- Job: close the underside of a small servo, locate itself on the case above, and support the circuit board.
- Datum: the servo's floor, z = 0, and the middle of its 35 x 15 mm outline. The seam is at z = 4.3; the case above has 1.1 mm side walls.
- Four 1.6 mm screws come from below at x = ±15.6, y = ±5.6. Their heads, 2.8 across and 0.7 high, may not stand below the floor.
- Board: 12.4 mm wide, x = -16.2 to 2.5, underside at z = 5, pressed down from above. Wires are folded beneath it.
- Motor: 12 mm across at x = 10.15. Its flat end is at z = 1.8; only a boss in the middle, 4 mm across, reaches down to z = 1.2. In the case above a wall stands round the motor, 7 mm in outer radius, and ends at the seam.
- A rubber grommet for the lead sits in the end wall at -x, centred at z = 3.4. It needs an opening 5.3 x 2.6 mm, shared with the case above.
- Dry use, dust, 0 to 40 °C. 50,000 a year.

The motor leaves 1.2 mm under it, so the floor is 1.0 mm thick. That suits a moulded tray in glass-filled nylon, with 2.5 degrees of draft outside.

The screw heads decide the corners. Each is relieved by 0.8 mm, which hides a 0.7 mm head with 0.1 mm to spare. Each head clamps a solid column that reaches up to the rim. Round the columns the floor is raised to z = 1.6, so 0.8 mm of plastic remains over the relief. That still clears the motor's flat end by 0.2 mm, and lies well outside its boss.

Beside the board the side walls thicken into shelves. On each a 0.8 mm lip rises from the seam to z = 5. It does two jobs: its outside locates the tray in the case with 0.05 mm of slip, and its top carries the board's edge. The shelves stop at x = 6.8, because the motor needs the full width beyond.

The tray's part of the grommet opening is cut down from the rim, so the rubber is laid in and squeezed as the case closes.

The model, in build123d:

```python
"""Bottom cover."""

import math
from collections import namedtuple
from functools import cache
from build123d import *

LENGTH = 35
WIDTH = 15
CORNER_R = 0.8
DRAFT = 0.6
BOSS_DRAFT = 2
BLEND = 0.2
LOWER_SEAM = 4.3
TRAY_DRAFT, TRAY_EDGE_R, RELIEF, RELIEF_H, RELIEF_DRAFT = 2.5, 0.7, 3.7, 0.8, 15
OUTPUT_X = -9.3
WALL = 1.1
COVER_WALL = 1
ROOM_R = 0.5
SLIP = 0.05
LIP_T = 0.8
MOTOR_WALL = 1
NOOK_R = 0.4
SCREW_X = 15.6
SCREW_Y = 5.6
COLUMN_R = 1.6
SCREW_HOLE = 1.8
CORNER_PAD, CORNER_PAD_Z, SHELF_END_X = 4.7, 1.6, 6.8
INSIDE_R = 0.3
Mesh = namedtuple("Mesh", "module angle pinion wheel shift topping backlash face")
MESHES = (  # the servo's gears, which here only place the motor
    Mesh(0.2, 20, 9, 41, 0.45, 0, 0.04, 1.3),
    Mesh(0.3, 20, 12, 31, 0.5, 0.05, 0.04, 0.9),
    Mesh(0.3, 20, 14, 29, 0.4, 0, 0.04, 1.1),
    Mesh(0.3, 20, 10, 33, 0.5, 0.1, 0.04, 1.3),
    Mesh(0.4, 25, 10, 30, 0.45, 0.1, 0.05, 3.7),
)
EDGE = 0.1
MOTOR_D = 12
BOARD_Z = 5
GROMMET_Z = 3.4
NOTCH_W, NOTCH_H = 5.3, 2.6  # closing the case squeezes the grommet's walls 15 and 22 % onto the lead
UP = (Align.CENTER, Align.CENTER, Align.MIN)


def centres(mesh):
    return mesh.module * (mesh.pinion + mesh.wheel) / 2


CENTRE_X = OUTPUT_X + centres(MESHES[4])
FAR_X = CENTRE_X + centres(MESHES[3])
MOTOR_X = FAR_X + centres(MESHES[0])


def drafted(sketch, z, to, angle=DRAFT):
    """A sketch laid at height z and drawn up or down to another, its sides leaning in by the angle."""
    base = Plane((0, 0, z), z_dir=(0, 0, math.copysign(1, to - z)))
    with BuildPart() as prism:
        extrude(Pos(Z=z) * sketch, abs(to - z), dir=base.z_dir)
        draft(prism.faces().filter_by(lambda face: face.bounding_box().size.Z > abs(to - z) / 2), base, angle)
    return prism.part


def corner_screws(z=0):
    return [Pos(sx * SCREW_X, sy * SCREW_Y, z) for sx in (-1, 1) for sy in (-1, 1)]


def footprint():
    with BuildSketch() as plan:
        RectangleRounded(LENGTH, WIDTH, CORNER_R)
    return plan.sketch


def room_plan(wall):
    """The inside of the case, between its walls and the four screw columns."""
    with BuildSketch() as plan:
        Rectangle(LENGTH - 2 * wall, WIDTH - 2 * wall)
        with GridLocations(2 * (SCREW_X + COLUMN_R), 2 * (SCREW_Y + COLUMN_R), 2, 2):
            RectangleRounded(4 * COLUMN_R, 4 * COLUMN_R, COLUMN_R, mode=Mode.SUBTRACT)
        fillet(plan.vertices().filter_by(lambda v: min(LENGTH / 2 - abs(v.X), WIDTH / 2 - abs(v.Y)) < wall + 0.01), ROOM_R)
    return plan.sketch


def bay_plan():
    """The room in the case above that the lips fit: inside its side walls and screw columns, up to its wall round the motor."""
    room = room_plan(WALL)
    with BuildSketch() as plan:
        add(room)
        split(bisect_by=Plane.YZ.offset(MOTOR_X), keep=Keep.BOTTOM)
        with Locations((MOTOR_X, 0)):
            Circle(MOTOR_D / 2 + MOTOR_WALL, mode=Mode.SUBTRACT)
        fillet(plan.vertices().group_by(Axis.X)[-1], NOOK_R)
    return plan.sketch


def grommet_notch():
    with BuildPart() as notch:
        with BuildSketch(Plane.YZ.offset(-LENGTH / 2)):
            with Locations((0, GROMMET_Z)):
                RectangleRounded(NOTCH_W, NOTCH_H, INSIDE_R)
        extrude(amount=1.5 * WALL, both=True)
    return notch.part


@cache
def make_bottom_cover():
    bay = bay_plan()
    with BuildSketch() as relief:
        RectangleRounded(2 * RELIEF, 2 * RELIEF, COLUMN_R)
    shelf_y = WIDTH / 2 - WALL - SLIP - LIP_T
    with BuildSketch() as lips:
        offset(bay, -SLIP)
        Rectangle(2 * LENGTH, 2 * shelf_y, mode=Mode.SUBTRACT)
    with BuildSketch() as inside:  # beside the board the walls thicken into two shelves
        add(room_plan(WALL))
        with Locations((SHELF_END_X, shelf_y + WALL), (SHELF_END_X, -shelf_y - WALL)):
            RectangleRounded(LENGTH, 2 * WALL, ROOM_R, align=(Align.MAX, Align.CENTER), mode=Mode.SUBTRACT)
    with BuildPart() as hollow:
        add(drafted(inside.sketch, LOWER_SEAM, COVER_WALL, TRAY_DRAFT))
        fillet(hollow.edges().group_by(Axis.Z)[0], INSIDE_R)
        with GridLocations(LENGTH, WIDTH, 2, 2):
            with BuildSketch(mode=Mode.PRIVATE) as pad:
                RectangleRounded(2 * CORNER_PAD, 2 * CORNER_PAD, COLUMN_R + COVER_WALL)
            add(drafted(pad.sketch_local, COVER_WALL, CORNER_PAD_Z, BOSS_DRAFT), mode=Mode.SUBTRACT)
    with BuildPart() as tray:
        add(drafted(footprint(), LOWER_SEAM, 0, TRAY_DRAFT))
        fillet(tray.edges().group_by(Axis.Z)[0], TRAY_EDGE_R)
        with GridLocations(LENGTH, WIDTH, 2, 2):
            add(drafted(relief.sketch, RELIEF_H, 0, -RELIEF_DRAFT), mode=Mode.SUBTRACT)
        add(hollow.part, mode=Mode.SUBTRACT)
        # On each shelf a lip rises above the rim, locates the tray in the middle case and carries the board
        for face in lips.faces():
            add(drafted(face, LOWER_SEAM, BOARD_Z, BOSS_DRAFT))
        chamfer(tray.edges().group_by(Axis.Z)[-1].filter_by(lambda e: abs(e.center().Y) > shelf_y + EDGE), BLEND)
        with Locations(*corner_screws()):
            Cylinder(SCREW_HOLE / 2, LOWER_SEAM, align=UP, mode=Mode.SUBTRACT)
        add(grommet_notch(), mode=Mode.SUBTRACT)
    return tray.part


result = make_bottom_cover()
```
